A servomotor at a robot's shoulder has to drive three crank gears deep inside a reducer. Design the gear that bridges the distance. All positions are from the motor's face.

The motor's shaft is Ø32 and 50 mm long, with a 10 × 8 key and an M8 thread in its end. An oil seal 50 × 72 × 12 sits from 5 to 17 mm and must run on your part; it keeps the reducer's grease out of the motor. The crank gears have 54 teeth of module 1.5, stand 54 mm from the axis, and lie from 158 to 170 mm.

Free room is Ø56 as far as 69 mm, then Ø33. Torque is 35 N m rated and 88 peak, at up to 3,980 rpm. The gear goes in and out together with the motor. Yearly need: 1,500.

Eighteen teeth of module 1.5 fit the 54 mm centre distance, with a Ø30 tip that passes the Ø33 bore. The teeth are 14 mm wide and overlap the crank gears by 1 mm at each end.

The motor end is a Ø50 hub, ground for the seal's lip. Its far edge is tapered, because the gear enters the seal teeth first. Inside, a keyway carries the torque, and an undercut at the bore's floor lets the slotting tool run out. One axial M8 screw, reached down a Ø14 bore, draws the gear on to the shaft.

Behind the teeth the shank drops to Ø22 so that the hob can run out. That is the thinnest tube, 22 over 14 mm; at 88 N m its shear stress is 88,000 × 11/19,200 = 50 MPa.

I choose 16MnCr5, hobbed and case-hardened, because teeth and seal land both need a hard surface. The flanks are honed last.

CAD program (CadQuery, mm):

```python
"""Input gear. z = 0 is the hub's end, 5 mm from the motor's face; z runs toward the teeth."""

import math
import cadquery as cq

LEAD = 0.5  # lead-in chamfer of seats and turned edges
LOW_TAPER = (0.8, 3)
L_MOTOR_Y = 45
L_FACE = -130
FINE_MODULE = 1.5
BACKLASH = 0.08
PRESSURE_ANGLE = 20
INPUT_TEETH = 18
KEY = (10, 8, 5)  # DIN 6885 on the motor's shaft: width, height, depth in the shaft
SEAL_D = 50
MOTOR_SHAFT, MOTOR_REACH = 32, 50
HUB_GAP = 5  # from a motor's face to its gear's hub
SCREW_CLEARANCE = 9


def polar(radius, angle):
    return radius * math.cos(math.radians(angle)), radius * math.sin(math.radians(angle))


def half_tooth(module, teeth, radius, backlash=BACKLASH):
    """Half the angle, in degrees, that an involute tooth takes at a radius."""
    pitch, pressure = module * teeth / 2, math.radians(PRESSURE_ANGLE)
    here = math.acos(min(1, pitch * math.cos(pressure) / radius))
    return math.degrees((math.pi * module / 2 - backlash) / (2 * pitch) + math.tan(pressure) - pressure - math.tan(here) + here)


def tip_d(module, teeth):
    return module * (teeth + 2)


def tooth_gaps(module, teeth, z0, z1):
    """What the hob takes away; a tooth stands on +x."""
    pitch = module * teeth / 2
    root, tip = pitch - 1.25 * module, pitch + 1.1 * module
    start = pitch * math.cos(math.radians(PRESSURE_ANGLE))
    middle = (2 * start + tip) / 3
    foot_angle = half_tooth(module, teeth, start)

    ring = cq.Workplane("XY", origin=(0, 0, z0)).circle(tip + module)
    for k in range(teeth):
        axis = 360 * k / teeth
        low, high = ([polar(r, axis + side * half_tooth(module, teeth, r)) for r in (start, middle, tip)] for side in (-1, 1))
        foot = polar(root, axis - foot_angle)
        ring = ring.lineTo(*foot) if k else ring.moveTo(*foot)
        ring = (
            ring.lineTo(*low[0])
            .threePointArc(low[1], low[2])
            .lineTo(*high[2])
            .threePointArc(high[1], high[0])
            .lineTo(*polar(root, axis + foot_angle))
        )
    return ring.close().extrude(z1 - z0)


INPUT_LENGTH = L_MOTOR_Y - L_FACE - 4  # from the motor's face to the input gear's tip
INPUT_HUB = 56
INPUT_SCREW_SEAT = 117
UNDERCUT, UNDERCUT_D = 4.15, 40  # at the floor of a motor gear's bore: the keyway's slotting tool runs out in it
COUNTERBORE = 14
TOOTH_WIDTH = 14
WAIST, WAIST_LENGTH = 22, 24  # a waist for the hob

length = INPUT_LENGTH - HUB_GAP
depth = MOTOR_REACH - HUB_GAP
teeth_start = length - TOOTH_WIDTH
land_r = SEAL_D / 2
tip_r = tip_d(FINE_MODULE, INPUT_TEETH) / 2
shaft_r = MOTOR_SHAFT / 2
screw_r = SCREW_CLEARANCE / 2
head_r = COUNTERBORE / 2
across, along = LOW_TAPER

# The half section, anticlockwise
blank = (
    cq.Workplane("XZ")
    .polyline([
        (land_r - LEAD, 0),
        (land_r, LEAD),
        (land_r, INPUT_HUB - along),
        (land_r - across, INPUT_HUB),
        (tip_r, INPUT_HUB),
        (tip_r, teeth_start - WAIST_LENGTH),
        (WAIST / 2, teeth_start - WAIST_LENGTH),
        (WAIST / 2, teeth_start),
        (tip_r, teeth_start),
        (tip_r, length - LEAD),
        (tip_r - LEAD, length),
        (head_r + LEAD, length),
        (head_r, length - LEAD),
        (head_r, INPUT_SCREW_SEAT),
        (screw_r, INPUT_SCREW_SEAT),
        (screw_r, depth),
        (UNDERCUT_D / 2, depth),
        (UNDERCUT_D / 2, depth - UNDERCUT),
        (shaft_r, depth - UNDERCUT),
        (shaft_r, LEAD),
        (shaft_r + LEAD, 0),
    ])
    .close()
    .revolve(360, (0, 0, 0), (0, 1, 0))
)

# Width of the hub's keyway, and its floor from the axis
key_width, key_height, key_depth = KEY
floor = shaft_r + key_height - key_depth + 0.2
keyway = cq.Workplane("XY").box(floor, key_width, depth - UNDERCUT, centered=(False, True, False))

result = blank.cut(tooth_gaps(FINE_MODULE, INPUT_TEETH, teeth_start - 1, length + 1)).cut(keyway)
```
